Background: a robot's tool rotation is geared down by two belts with a short upright shaft between them. This part takes the first belt.

Heights count from the top of the shaft's upper bearing.
- Belt: HTD 3M, 9 mm wide, running from −5 to +4 mm. The pulley needs 72 teeth.
- Shaft: 10 mm, ending at +13 mm. A 3 × 3 × 10 mm key is centred at +6.5 mm, and a flat opposite it runs from +7 mm up.
- The bearing's inner ring is 15.1 mm across outside and must carry the pulley's weight.
- The bearing's fixed housing is 32 mm across and rises to +2.5 mm.
- Other parts leave a radius of 40 mm free.
- The belt pulls up to 99 N, and the shaft turns at about 950 rpm, reversing constantly.
- The belt must not climb off upward.
- Dry, enclosed, 1,000 a year.

The belt runs level with the bearing housing, so the pulley has to reach down over it. I turn it from 6061 as a dish: a toothed rim, a 3 mm web above the housing with 1 mm to spare, and a foot 14.8 mm across that stands on the bearing's inner ring only. The hollow also takes out about 65 g, which helps a part that reverses constantly.

The 72 teeth are milled from the open lower end, 11 mm long for the 9 mm belt. A flange above them, 1.2 mm proud, keeps the belt from climbing.

Torque is 99 N × 34.4 mm = 3.4 N m, or 680 N at the shaft's surface. On the key's 7 mm straight length and 1.2 mm height in the hub that is 81 MPa, which the alloy bears. A 22 mm hub rises to the shaft's end and holds an M3 set screw on the flat, so the pulley can't lift.

The model, in CadQuery:

```python
"""Counter pulley, drawn upside down: z points down from the flange's lower face, which lies 5 mm above the top of the upper bearing."""

import math
import cadquery as cq

# the pulley for the first HTD belt
PITCH = 3
TEETH = 72
WIDTH = 9
SPARE = 2
TALL = WIDTH + SPARE
PITCH_R = PITCH * TEETH / (2 * math.pi)
R = round(PITCH_R - 0.38, 2)
GROOVE = (1.22, 1.02, 8, 0.25)  # ISO 13050, type H: depth, radius of the bottom, lean of each flank, and radius of the tips

COUNTER_KEY = (3, 10, 1.8)
FIRST_BELT_Z = 384
COUNTER_BEARING = (10, 26, 8)
COUNTER_TOP = 389

RIM_T = 1.5
RIM_OVER = 1.2
EDGE = 0.5
COUNTER_HUB = 8
COUNTER_WEB = 1.5
FIRST_LARGE_Z = FIRST_BELT_Z + WIDTH + 1

COUNTER_R, COUNTER_HUB_R, COUNTER_DISH_R, COUNTER_FOOT_R, COUNTER_FOOT = COUNTER_BEARING[0] / 2, 11, 29, 7.4, FIRST_LARGE_Z - COUNTER_TOP
COUNTER_KEYWAY = COUNTER_R + 1.4
COUNTER_SET_Z = -(COUNTER_HUB + RIM_T) / 2
COUNTER_SET_D = 3


def polar(r, angle, x=0, y=0):
    return x + r * math.cos(math.radians(angle)), y + r * math.sin(math.radians(angle))


def groove_points():
    """Tip, flank, bottom, flank and tip of the groove that lies on +x."""
    deep, bottom, lean, tip = GROOVE
    centre, along, across = cq.Vector(R - deep + bottom, 0), cq.Vector(*polar(1, lean)), cq.Vector(*polar(1, lean + 90))
    foot = centre + across * (bottom + tip)
    corner = foot + along * (math.sqrt((R - tip) ** 2 - foot.dot(across) ** 2) - foot.dot(along))
    rim = corner.normalized()
    half = [corner + rim * tip, corner + (rim - across).normalized() * tip, corner - across * tip, centre + across * bottom]
    half = [(p.x, p.y) for p in half]
    return [*half, (R - deep, 0), *((x, -y) for x, y in half[::-1])]


points = groove_points()
start, end = points[0], points[-1]
groove = (
    cq.Workplane("XY")
    .moveTo(*start)
    .threePointArc(points[1], points[2])
    .lineTo(*points[3])
    .threePointArc(points[4], points[5])
    .lineTo(*points[6])
    .threePointArc(points[7], end)
    .lineTo(end[0] * 1.1, end[1] * 1.1)
    .lineTo(start[0] * 1.1, start[1] * 1.1)
    .close()
    .extrude(TALL)
    .val()
)
grooves = cq.Workplane("XY").polarArray(0, 0, 360, TEETH).eachpoint(lambda loc: groove.moved(loc))

pulley = (
    cq.Workplane("XZ")
    .polyline([
        (COUNTER_HUB_R - 0.3, -COUNTER_HUB),
        (COUNTER_HUB_R, 0.3 - COUNTER_HUB),
        (COUNTER_HUB_R, -RIM_T),
        (R + RIM_OVER, -RIM_T),
        (R + RIM_OVER, 0),
        (R, 0),
        (R, TALL - EDGE),
        (R - EDGE, TALL),
        (COUNTER_R, TALL),
        (COUNTER_R, -COUNTER_HUB),
    ])
    .close()
    .revolve(360, (0, 0, 0), (0, 1, 0))
    .cut(grooves)
)

dish = cq.Workplane("XY", origin=(0, 0, COUNTER_FOOT)).circle(COUNTER_DISH_R).extrude(TALL - COUNTER_FOOT)
recess = (
    cq.Workplane("XY", origin=(0, 0, COUNTER_WEB))
    .circle(COUNTER_DISH_R)
    .circle(COUNTER_FOOT_R)
    .extrude(COUNTER_FOOT - COUNTER_WEB)
)
keyway = cq.Workplane("XY", origin=(0, 0, -COUNTER_HUB)).box(
    COUNTER_KEYWAY, COUNTER_KEY[0], COUNTER_HUB + COUNTER_FOOT, centered=(False, True, False)
)
set_screw = cq.Workplane("YZ", origin=(0, 0, COUNTER_SET_Z)).circle(COUNTER_SET_D / 2).extrude(-COUNTER_HUB_R - 1)

result = pulley.cut(dish).cut(recess).cut(keyway).cut(set_screw)
```
